This is the bottom of a folding quadcopter's chassis. It ties four boom hinges together and carries the payload. Positions are in mm from its centre, x sideways and y toward the tail.

- Four hinge blocks on the diagonals: each has two M4 threads at radius 113, 18 apart, and a shoulder at radius 131 that the plate must not pass. The block's neck is 28 wide.
- Side wall on top, 176 square outside, with 2.9 mm tapping screws from below at (±83.5, ±30) and (±15, ±83.5).
- Circuit board above, on M3 supports at (±53, ±20).
- Payload mount of 1.8 kg below, on M3 supports at (±48, -19) and (±48, -53).
- Cable grommets for a 14 hole at (-53, 76) and an 8 hole at (-71, -48).
- At full thrust each hinge pulls outward with 270 N in the plate's plane.
- Outdoor use; 150 a year.

The main load lies in the plane, and every neighbour meets a flat face, so a flat sheet does the job. I laser-cut it from 1.5 mm aluminium 6061-T6; at 150 a year that needs no tool.

The outline is the wall's 176 mm square with a 28 mm wide ear at each corner. The ear ends at the hinge block's shoulder, and 6 mm radii ease the step into it. Across the two 4.5 mm screw holes, 19 x 1.5 mm of metal is left: 270 N / 28.5 mm² = 9.5 MPa, far below yield. The payload's 18 N pulls square to the plate. Each side takes 9 N, at most 43 mm in from the wall; if only the 36 mm strip between the supports bore it, that would be 9 N x 43 mm / 13.5 mm³ = 29 MPa in hover, also far below yield.

The M3 supports are self-clinching standoffs, so no loose nuts lie under the board. Their eight 4.2 mm holes are drilled after cutting, because clinching needs a truer hole than the laser leaves. M3 standoffs need about 8.1 mm between centres. The brief's places for the mount's rear supports, (±48, -19), are only 5.1 mm from the board's at (±53, -20); the 0.9 mm of metal between the holes would give way as the standoffs are pressed in. So I put these two at (±45, -17), which gives 8.5 mm, and ask the mount's designer to move its two rear fixings to match: 3 mm inward and 2 mm toward the tail. The wall's screws get 3.4 mm holes. Tumbling breaks the edges next to the cables, and anodising protects the plate outdoors.

The model, in build123d:

```python
"""Belly plate."""

import math
from build123d import *

AROUND = (225, 315, 45, 135)  # front right, front left, rear left, rear right
SIDES = (-1, 1)
DIAGONALS = (45, 135, 225, 315)
PLATE_T = 1.5
CHASSIS_HALF = 88
SHELL_SCREWS = [(sx * x, sy * y) for x, y in ((83.5, 30), (15, 83.5)) for sx in SIDES for sy in SIDES]  # through both plates
STANDOFF_D = 4.2
POWER_HOLES = [(sx * 53, sy * 20) for sx in SIDES for sy in SIDES]
PAYLOAD_OUTLET, OUTLET_D, CAMERA_INLET = (-53, 76), 14, (-71, -48)
HINGE_R = 155
FORK_NECK = 14
PLATE_EDGE = -24
FORK_SCREWS = [(-42, s * 9) for s in SIDES]
MOUNT_Y = -36
HANGERS = [(sx * x, y) for x, y in ((48, -17), (45, 19)) for sx in SIDES]  # the rear two keep 8.5 mm from the board's standoffs
ADD = Mode.ADD
CUT = Mode.SUBTRACT
PLANES = {"z": Plane.XY, "x": Plane.YZ, "y": Plane.XZ}


def polar(r, angle):
    return r * math.cos(math.radians(angle)), r * math.sin(math.radians(angle))


def turned_by(points, angle):
    c, s = polar(1, angle)
    return [(p[0] * c - p[1] * s, p[0] * s + p[1] * c, *p[2:]) for p in points]


def outline(points):
    """Sketch of a polygon; a third number rounds that corner."""
    with BuildSketch() as sketch:
        with BuildLine():
            Polyline([p[:2] for p in points], close=True)
        make_face()
        for p in points:
            if len(p) > 2 and p[2]:
                fillet(sketch.vertices().sort_by_distance((p[0], p[1], 0))[0], p[2])
    return sketch.sketch


def slab(sketch, start, end, along="z", mode=ADD):
    """Extrudes a sketch along an axis. It is drawn in x, y for "z"; in y, z for "x"; in x, z for "y"."""
    way = Vector(*(float(along == a) for a in "xyz"))
    face = Pos(way * min(start, end)) * (PLANES[along] * (outline(sketch) if isinstance(sketch, list) else sketch))
    add(extrude(face, abs(end - start), dir=way, mode=Mode.PRIVATE), mode=mode)


def rod(d, start, end, at=((0, 0),), along="z", mode=ADD):
    """Round bosses, or with CUT holes, along an axis."""
    middle = (start + end) / 2
    with Locations([{"z": (u, v, middle), "x": (middle, u, v), "y": (u, middle, v)}[along] for u, v in at]):
        Cylinder(d / 2, abs(end - start), rotation={"z": (0, 0, 0), "x": (0, 90, 0), "y": (90, 0, 0)}[along], mode=mode)


def hole(d, start, end, at=((0, 0),), along="z"):
    rod(d, start, end, at, along, CUT)


PLATE_SCREWS = [p for a in AROUND for p in turned_by([(HINGE_R + x, y) for x, y in FORK_SCREWS], a)]


def plate_outline():
    tip, waist = HINGE_R + PLATE_EDGE, CHASSIS_HALF * math.sqrt(2) - FORK_NECK
    return [p for a in DIAGONALS for p in turned_by([(waist, -FORK_NECK, 6), (tip, -FORK_NECK, 1), (tip, FORK_NECK, 1), (waist, FORK_NECK, 6)], a)]


with BuildPart() as plate:
    slab(plate_outline(), 0, PLATE_T)
    hole(4.5, 0, PLATE_T, PLATE_SCREWS)
    hole(3.4, 0, PLATE_T, SHELL_SCREWS)
    hole(STANDOFF_D, 0, PLATE_T, POWER_HOLES + [(x, MOUNT_Y + y) for x, y in HANGERS])
    hole(OUTLET_D, 0, PLATE_T, [PAYLOAD_OUTLET])
    hole(8, 0, PLATE_T, [CAMERA_INLET])

result = plate.part
```
